- Needed: 200,000 a year, to close the front of a limit switch's metal head.
- Datum: the head's flat front face, with x = z = 0 on the axis of the plunger behind it.
- Head outline: 20 mm square, with a boss on top, 13 mm wide at its foot, up to z = 17.
- Opening: a cross, 15 wide x 9 high, with an upright 9 wide from z = -6.1 to 12.8.
- Gasket: 1 mm thick, to be closed to 0.8. It reaches 1.3 mm beyond the opening, but only 1 mm at the screws, where it is notched, and up to z = 15.6 on the boss.
- A cam turning in the opening stands 0.5 mm out of the face.
- Four M2 x 22 screws at x, z = ±6.6, with heads 4 mm across and 1.6 high, also hold the head. They must engage 5 mm in a base that starts 15 mm behind the datum.
- Oil mist, coolant and dust, IP65. Touchable metal is earthed.

The gasket needs a fixed squeeze, however hard the screws are tightened. So the cap stands metal on metal on the head round the screws, and a 0.8 mm recess holds the 1 mm gasket at 20%. The same recess clears the cam by 0.3 mm.

On the boss, the gasket leaves less than 1 mm at each side, too little for a land. There the recess runs out to the edge.

An aluminium die casting forms recess, outline and screw seats together, and can be earthed with the head. It is drilled and painted, but its lands round the screws, and the head's face under them, must stay bare: paint there would cut the cap off from earth.

The screws' length sets their seats: 22 - 15 - 5 = 2 mm from the inner face. The cap is 3.5 mm thick, so the upper heads sit in 1.5 mm deep sinks and stand only 0.1 mm proud. The lower corners are stepped down to the same 2 mm. The outline follows the head's.

CAD program (build123d, mm):

```python
"""Head cap."""

from build123d import *

DRAFT = 1
CORE_DRAFT = 2
GASKET_GAP = 0.8
HEAD_W = 20
BOSS_W, BOSS_TOP = 13, 17
CAP_T, CAP_SEAT, HEAD_SCREWS = 3.5, 2, 13.2
HEAD_HOLE, BAND_W, BAND_TOP = 2.2, 1.3, 15.6  # the screws' holes and the cap's gasket
WELL_W = 9
WELL_FOOT = -6.1
WING_W = 15
WING_H = 9


def across(y, z=0):
    """The upright plane at y; it faces -y, toward the head."""
    return Plane(origin=(0, y, z), x_dir=(1, 0, 0), z_dir=(0, -1, 0))


def head_outline():
    half = HEAD_W / 2
    with BuildSketch() as outline:
        Rectangle(HEAD_W, HEAD_W)
        Polygon((-BOSS_W / 2, half), (BOSS_W / 2, half), (BOSS_W / 2 - 0.5, BOSS_TOP), (0.5 - BOSS_W / 2, BOSS_TOP), align=None)
        fillet(outline.vertices().filter_by(lambda v: abs(v.X) != BOSS_W / 2), 0.7)
    return outline.sketch


def pocket_mouth(margin, top):
    with BuildSketch() as mouth:
        RectangleRounded(WING_W + 2 * margin, WING_H + 2 * margin, 0.8 + margin)
        with Locations((0, top)):
            RectangleRounded(WELL_W + 2 * margin, top - WELL_FOOT + margin, 0.8 + margin, align=(Align.CENTER, Align.MAX))
    return mouth.sketch


def cap_recess():
    """The gasket's seat. Round the screws the cap stands on the head."""
    with BuildPart() as recess:
        with BuildSketch(across(0)):
            add(pocket_mouth(BAND_W + 0.2, BAND_TOP))
            with Locations((0, HEAD_W)):
                Rectangle(HEAD_W, HEAD_W + 0.4)
        extrude(amount=-GASKET_GAP)
    return recess.part


def cap_casting():
    """Its inner face is y = 0."""
    with BuildPart() as cap:
        with BuildSketch(across(0)):
            add(head_outline())
        extrude(amount=-CAP_T, taper=DRAFT)
        with BuildSketch(across(CAP_SEAT)):
            with Locations((-HEAD_W / 2, -HEAD_W / 2), (HEAD_W / 2, -HEAD_W / 2)):
                RectangleRounded(11.4, 11.4, 2.2)
            with Locations((-HEAD_SCREWS / 2, HEAD_SCREWS / 2), (HEAD_SCREWS / 2, HEAD_SCREWS / 2)):
                Circle(2.15)  # the upper screws are sunk
        extrude(amount=-CAP_T, taper=-CORE_DRAFT, mode=Mode.SUBTRACT)
        add(cap_recess(), mode=Mode.SUBTRACT)
    return cap.part


with BuildPart() as cap:
    add(cap_casting())
    with Locations(across(0)):
        with GridLocations(HEAD_SCREWS, HEAD_SCREWS, 2, 2):
            Hole(HEAD_HOLE / 2)

result = cap.part
```
